- Job: the top deck of an amphibious drone's frame. It ties four arm housings together and carries the electronics dome.
- Datum: craft centre. Arms point to 45°, 135°, 225° and 315°.
- Below: five M3 pillars per arm, 25 mm long, with their feet on a second frame plate, at (along, across) = (59.25, ±11.9), (40.35, ±11.9) and (33, −10.8) mm.
- Each housing has a drain opening, 4.5 × 16 mm, centred 49.75 mm out.
- Above: eight M5 dome bolts on a 69 mm radius, 30° either side of each arm.
- Cable fittings, 15.4 mm across, hang from the dome's base at radius 48 mm, at 0°, 90°, 180° and 270°. The base is 6 mm above this deck; one fitting hangs down 9 mm.
- Plugs 7.5 mm in diameter and 26 mm long must pass through.
- Load: 32 N upward at 190 mm on every arm.
- Fresh water; 5 a year.

Thrust gives 32 × 0.144 = 4.6 N m about each pillar group. This deck and the one below, some 27 mm apart, resist it as an in-plane pair of about 170 N. A flat sheet suits that, so I rout a 150 mm disc from 1.5 mm phenolic laminate. It needs no tool and does not corrode.

Four windows, 38 × 18 mm, are centred at 49 mm. They span radii from 40 to 58 mm, so the 15.4 mm fittings clear them, including the one that dips into the deck. The plugs pass there too. Along each arm a 32 × 14 mm slot opens over the housing's drain and leaves 3.3 mm to the paired pillar holes. Smaller slots at 27 and 33 mm and a 16 mm centre hole also let water through.

Pillar holes are 3.2 mm and dome bolt holes 5.3 mm, for clearance.

The part in FreeCAD (millimetres):

```python
"""Upper plate. The origin lies on the craft's upright axis; z counts up from the plate's underside, 12.5 mm above the arms' axes."""

import math
import FreeCAD as App
import Part
from FreeCAD import Vector

ARM_ANGLES = (315, 45, 135, 225)
M3_CLEAR = 3.2
PLATE_T = 1.5
FRAME_SCREWS = [(x, y) for x in (59.25, 40.35) for y in (11.9, -11.9)] + [(33, -10.8)]
WINDOW_R, WINDOW_L, WINDOW_W = 49, 38, 18
SLOT_RS, SLOT_L, SLOT_W = (27, 33), 22, 3.2
ARM_SLOT_X, ARM_SLOT_L, ARM_SLOT_W = 46, 32, 14  # along each arm, between its housing's pillars
CENTRE_HOLE_D = 16
FLANGE_D, BOLT_R, BOLTS, BOLT_START, BOLT_HOLE = 150, 69, 12, 15, 5.3


def polar(r, angle):
    return r * math.cos(math.radians(angle)), r * math.sin(math.radians(angle))


def turned_by(point, angle):
    c, s = polar(1, angle)
    return point[0] * c - point[1] * s, point[0] * s + point[1] * c


def slot(r, angle, length, width, rotation=0):
    h, w = (length - width) / 2, width / 2
    a, b, c, d = Vector(-h, -w, 0), Vector(h, -w, 0), Vector(h, w, 0), Vector(-h, w, 0)
    outline = Part.Wire([
        Part.LineSegment(a, b).toShape(),
        Part.Arc(b, Vector(h + w, 0, 0), c).toShape(),
        Part.LineSegment(c, d).toShape(),
        Part.Arc(d, Vector(-h - w, 0, 0), a).toShape(),
    ])
    solid = Part.Face(outline).extrude(Vector(0, 0, PLATE_T))
    solid.Placement = App.Placement(Vector(*polar(r, angle), 0), App.Rotation(Vector(0, 0, 1), angle + rotation))
    return solid


def hole(point, diameter):
    return Part.makeCylinder(diameter / 2, PLATE_T, Vector(*point, 0))


FRAME_HOLES = [turned_by(p, a) for a in ARM_ANGLES for p in FRAME_SCREWS]
BOLT_ANGLES = [BOLT_START + k * 360 / BOLTS for k in range(BOLTS)]
LONG_BOLTS = [polar(BOLT_R, a) for a in BOLT_ANGLES if a not in ARM_ANGLES]

plate = Part.makeCylinder(FLANGE_D / 2, PLATE_T)
cuts = []
for angle in (0, 90, 180, 270):
    cuts.append(slot(WINDOW_R, angle, WINDOW_L, WINDOW_W, rotation=90))
    for r in SLOT_RS:
        cuts.append(slot(r, angle, SLOT_L, SLOT_W, rotation=90))
for angle in ARM_ANGLES:
    cuts.append(slot(ARM_SLOT_X, angle, ARM_SLOT_L, ARM_SLOT_W))
cuts.append(hole((0, 0), CENTRE_HOLE_D))
cuts += [hole(p, M3_CLEAR) for p in FRAME_HOLES]
cuts += [hole(p, BOLT_HOLE) for p in LONG_BOLTS]

result = plate.cut(cuts)
Part.show(result)
```
